Please design the open lower half of a floor robot's water tank. It holds at least 240 ml of tap water, and 100,000 are needed a year. Datum: robot's centre on the floor, y rearward, in mm.

A separate 2 mm top is joined to its rim at z 26.8. The robot's recess is 262 wide and starts at y 74.5, and the robot's skin behind has radius 174.5. In the recess, the rails that carry the top stand 251 apart, and the stops ahead of the tank end at y 79.8. The wiping plate below touches it at z 9.4. That plate's lugs locate on flat faces at x ±125, at y 80 and, near x 0, at y 134.

A finger latch on the top works inside x ±11.5, behind y 136, and reaches down to the tank's lower part. It must stay dry.

A self-closing valve for a 5.6 hole in a 2 wall sits in the front face at x 103, z 15. Round it a hood hangs from the top, 10.6 wide and reaching from the front wall back to y 89, ending at z 12.4. Leave little water behind.

Height is scarce, so the tank takes all the plan there is: x ±125 mm, from y 80 mm back to the robot's skin. A notch 28 mm wide behind y 134 mm keeps the latch dry. About 170 cm² × 14.8 mm gives 250 ml.

ABS moulds cleanly and welds to a top of the same plastic. The walls are 2 mm and the floor is 2.6 mm. The thicker floor allows a sump 0.8 mm deep below the valve, which still leaves 1.8 mm. The hood ends 1.2 mm above the sump's bottom, which is still 0.4 mm above the floor. The pump draws air once the water is down to that edge, so about 170 cm² × 0.4 mm, or 7 ml, stays behind: 3% of a full tank.

Two baffles, 44 mm long, slow the water as the robot turns. They rise to the rim and hold up the wide top when someone presses on it.

The walls draw vertically. Only the 5.6 mm valve hole faces sideways, and it takes the mould's single slide.

The part in build123d (millimetres):

```python
"""Tank."""

import math
from build123d import *

DRAFT = 0.7
SKIN_R = 174.5  # bumper and rear wall at their foot
BELLY_Z = 9.4
TANK_X = 125
TANK_Y = 80
TANK_Z = 26.8
TANK_GRIP = (14, 134)
COUPLING, PROBE_Z = (103, 66), 15
SUMP_Z = BELLY_Z + 1.8
SUBTRACT, INTERSECT = Mode.SUBTRACT, Mode.INTERSECT
FAR = 200


def rect(x0, x1, y0, y1, r=0):
    with BuildSketch() as s:
        with Locations(((x0 + x1) / 2, (y0 + y1) / 2)):
            RectangleRounded(abs(x1 - x0), abs(y1 - y0), r) if r else Rectangle(abs(x1 - x0), abs(y1 - y0))
    return s.sketch


def rects(points, w, h, r=0):
    with BuildSketch() as s:
        with Locations(*points):
            RectangleRounded(w, h, r) if r else Rectangle(w, h)
    return s.sketch


def discs(points, d):
    with BuildSketch() as s:
        with Locations(*points):
            Circle(d / 2)
    return s.sketch


def segment(r, y0, x=FAR):
    """What lies behind y0 and within x of a circle about the robot's centre."""
    with BuildSketch() as s:
        Circle(r)
        add(rect(-x, x, y0, FAR), mode=INTERSECT)
    return s.sketch


def drafted(sketch, z0, z1, angle=DRAFT):
    """The sketch at z0, extruded to z1, and narrowing on the way."""
    way = (0, 0, math.copysign(1, z1 - z0))
    solids = []
    for face in sketch.faces():
        with BuildPart() as p:
            extrude(Pos(0, 0, z0) * face, abs(z1 - z0), dir=way)
            if angle:
                draft([f for f in p.faces() if abs(f.normal_at().Z) < 0.5], Plane((0, 0, z0), z_dir=way), angle)
        solids += p.solids()
    return solids


def pad(sketch, z0, z1, angle=DRAFT):
    add(drafted(sketch, z0, z1, angle))


def pocket(sketch, z0, z1, angle=DRAFT):
    add(drafted(sketch, z0, z1, angle), mode=SUBTRACT)


def tank_plan(inset=0.0):
    with BuildSketch() as s:
        add(segment(SKIN_R - inset, TANK_Y + inset, TANK_X - inset))
        fillet(s.vertices(), 5 - inset)
    return s.sketch


def water_plan(inset=0.0):
    """The tank's plan less the dry notch that its latch works in."""
    x, y = TANK_GRIP
    return tank_plan(inset) - rect(-x - inset, x + inset, y - inset, FAR, 5 + inset)


def tank_form(inset=0.0):
    return drafted(water_plan(inset), TANK_Z, BELLY_Z + 1.3 * inset)[0]


def valve_seat(d, y0, y1):
    return Plane.XZ * drafted(discs([(COUPLING[0], PROBE_Z)], d), -y0, -y1, 0)[0]


with BuildPart() as p:
    add(tank_form())
    add(tank_form(2), mode=SUBTRACT)
    pad(rects([(x, 122) for x in (-45, 45)], 1.6, 44), BELLY_Z + 2, TANK_Z, 0.6)  # baffles, which carry the top
    pocket(rect(COUPLING[0] - 7, COUPLING[0] + 7, TANK_Y + 2.2, TANK_Y + 12), BELLY_Z + 2.6, SUMP_Z, 0)  # sump
    add(valve_seat(5.6, TANK_Y - 1, TANK_Y + 3), mode=SUBTRACT)

result = p.part
```
